- Carries the electrics between a small tracked vehicle's side beams.
- Datum: vehicle's middle, X across, Y along; Z 0 is the beams' underside.
- Beams: inner faces X ±140, 30 wide, Y −148 to 243. Tie plates on those faces, 4.76 thick, start at Y −150, Z 0 to 80.
- M4 screws from below: driver X −76/40, Y −95/5; fuses X −123, Y −118/−102; contactor X −97, Y −80/−64; receiver X 9, Y 97/113.
- Battery straps, M4 from above: X 35/131, Y 42/122.
- Cable ties, 4.5 holes: (−129, 100), (80, 172), (0, 172), (−70, 105), (−116, 40).
- Key switch, 16 neck, 19 nut: X −70, Y 197, Z 15.
- Inlet tab, 4.76 thick, 12 tongue, leaning 28°: X −98, Y −150, Z 60; 200 N push.
- Gearboxes and their nuts reach Y −152.
- Mud, splashes. 300 a year.

Everything here stands on one floor or on its two ends, so a single sheet with two bends does the job. I choose 1.9 mm S235, laser-cut and folded, because it welds to the beams and needs no tooling.

The floor laps 12 mm under each beam, which gives a lap weld and spares a close fit between the beams. The wall at the drive end rises to Z 80 and screens the electrics from the gearboxes. It is 270 mm wide and so stops 0.24 mm short of each tie plate. A slot in it, with 0.25 mm of play, sets the inlet tab's place and lean.

The other end is a lip 21 mm high. The key switch's nut reaches about Z 26, so the lip's middle rises to 29 mm.

The strap holes are 5.4 mm, for clinch nuts, so that the battery comes out from above. Two 8 mm holes drain the floor.

CAD program (build123d, mm):

```python
"""Tray. X and Y are the vehicle's; Z 0 is the floor's underside, 1.9 below the beams'.

FLOOR_Z, WALL_TOP and the other heights among the constants are from the ground, 65 below the beams' underside.
"""

from math import cos, radians, sin
from build123d import *

SIDES = (-1, 1)
PLATE = 4.76
SHEET = 1.9
M4_HOLE = 4.5
FLOOR_Z = 65
RAIL_YS = (-76, 172)
WALL_Y, WALL_TOP, LIP_Y, LIP_TOP = -150, 145, 197, 86
WALL_HALF, LIP_HALF, LAP_HALF, LAP_INSET = 135, 128, 152, 12
BEND_R = 2
PANEL_HALF, PANEL_TOP, PANEL_R = 95, 94, 6  # the lip's raised middle
KEY_X = -70
KEY_Z = 80
KEY_D = 16
SWITCH_PLAY = 0.3
TAB_PLAY = 0.25  # of laser-cut tabs in their slots
DRIVER_X, DRIVER_Y = -18, -45
FOOT_HOLE_X = 58
FOOT_HOLE_Y = 50
WIRE_XS = (-27, -15, 15, 27)
BATTERY_AT = (83, 42)
STRAP_YS = (42, 122)
STRAP_HOLE_X = 48
FEED_X = -129
RETURN_X = -116
RETURN_BEND = (-30, 105)
TIES = ((FEED_X, 100, 0), (80, RAIL_YS[1], 90), (0, RAIL_YS[1], 90), (-70, RETURN_BEND[1], 90), (RETURN_X, 40, 0))
CLINCH_HOLE = 5.4
INLET_AT, INLET_RISE = (-100, -116, 124), 28
TAB_TONGUE = 12
FUSE_AT = (-123, -110)
CONTACTOR_AT = (-97, -72)
RECEIVER_AT = (DRIVER_X + WIRE_XS[3], 105)
UNIT_SCREW_Y = 8


def polar(radius, angle):
    return radius * cos(radians(angle)), radius * sin(radians(angle))


def channel(y0, y1, height0, height1, thickness, radius):
    """The section of a sheet that lies on Y = 0 and is bent up at both ends."""
    tallest = max(height0, height1)
    with BuildSketch() as section:
        for inset, mode in ((0, Mode.ADD), (thickness, Mode.SUBTRACT)):
            with Locations(((y0 + y1) / 2, inset)):
                RectangleRounded(y1 - y0 - 2 * inset, 3 * tallest, radius + thickness - inset, align=(Align.CENTER, Align.MIN), mode=mode)
        middle = (y0 + y1) / 2
        Polygon((y0, 0), (y1, 0), (y1, height1), (middle + 1, height1), (middle - 1, height0), (y0, height0), align=None, mode=Mode.INTERSECT)
    return section.sketch


TRAY_Z = FLOOR_Z - SHEET
UNIT_HOLES = [(x, y + side * UNIT_SCREW_Y) for x, y in (FUSE_AT, CONTACTOR_AT, RECEIVER_AT) for side in SIDES]
DRIVER_HOLES = [(DRIVER_X + i * FOOT_HOLE_X, DRIVER_Y + j * FOOT_HOLE_Y) for i in SIDES for j in SIDES]
STRAP_HOLES = [(BATTERY_AT[0] + side * STRAP_HOLE_X, y) for y in STRAP_YS for side in SIDES]
DRAIN_HOLES, DRAIN_D = [(110, -130), (110, 180)], 8
TAB_SLOT = (PLATE + TAB_PLAY, TAB_TONGUE + TAB_PLAY)
TAB_SLOT_X, TAB_SLOT_Z = (at + off for at, off in zip(INLET_AT[::2], polar(PLATE / 2, INLET_RISE)))
FLOOR_HOLES = ((UNIT_HOLES + DRIVER_HOLES + [tie[:2] for tie in TIES], M4_HOLE), (STRAP_HOLES, CLINCH_HOLE), (DRAIN_HOLES, DRAIN_D))


def tray_plan(front, rear):
    """The tray's outline between two ends in Y: the floor laps under the beams."""
    right = [(WALL_HALF, front), (WALL_HALF, WALL_Y + LAP_INSET), (LAP_HALF, WALL_Y + LAP_INSET), (LAP_HALF, LIP_Y - LAP_INSET), (LIP_HALF, LIP_Y - LAP_INSET), (LIP_HALF, rear)]
    return right + [(-x, y) for x, y in reversed(right)]


with BuildPart() as tray:
    with BuildSketch(Plane.YZ):
        add(channel(WALL_Y, LIP_Y, WALL_TOP - TRAY_Z, LIP_TOP - TRAY_Z, SHEET, BEND_R))
    extrude(amount=LAP_HALF, both=True)
    with BuildSketch():
        Polygon(*tray_plan(WALL_Y, LIP_Y), align=None)
    extrude(amount=WALL_TOP, mode=Mode.INTERSECT)
    with BuildSketch(Plane.XZ.offset(-LIP_Y)) as panel:
        with Locations((-PANEL_HALF, LIP_TOP - TRAY_Z - 10)):
            Rectangle(2 * PANEL_HALF, PANEL_TOP - LIP_TOP + 10, align=Align.MIN)
        fillet(panel.vertices().group_by(Axis.Y)[-1], PANEL_R)
    extrude(amount=SHEET)
    with BuildSketch(Plane.XZ.offset(-LIP_Y)):
        with Locations((KEY_X, KEY_Z - TRAY_Z)):
            Circle((KEY_D + SWITCH_PLAY) / 2)
    extrude(amount=SHEET, mode=Mode.SUBTRACT)
    with BuildSketch(Plane.XZ.offset(-WALL_Y)):
        with Locations((TAB_SLOT_X, TAB_SLOT_Z - TRAY_Z)):
            Rectangle(*TAB_SLOT, rotation=INLET_RISE)
    extrude(amount=-SHEET, mode=Mode.SUBTRACT)
    with BuildSketch():
        for holes, d in FLOOR_HOLES:
            with Locations(holes):
                Circle(d / 2)
    extrude(amount=SHEET, mode=Mode.SUBTRACT)

result = tray.part
```
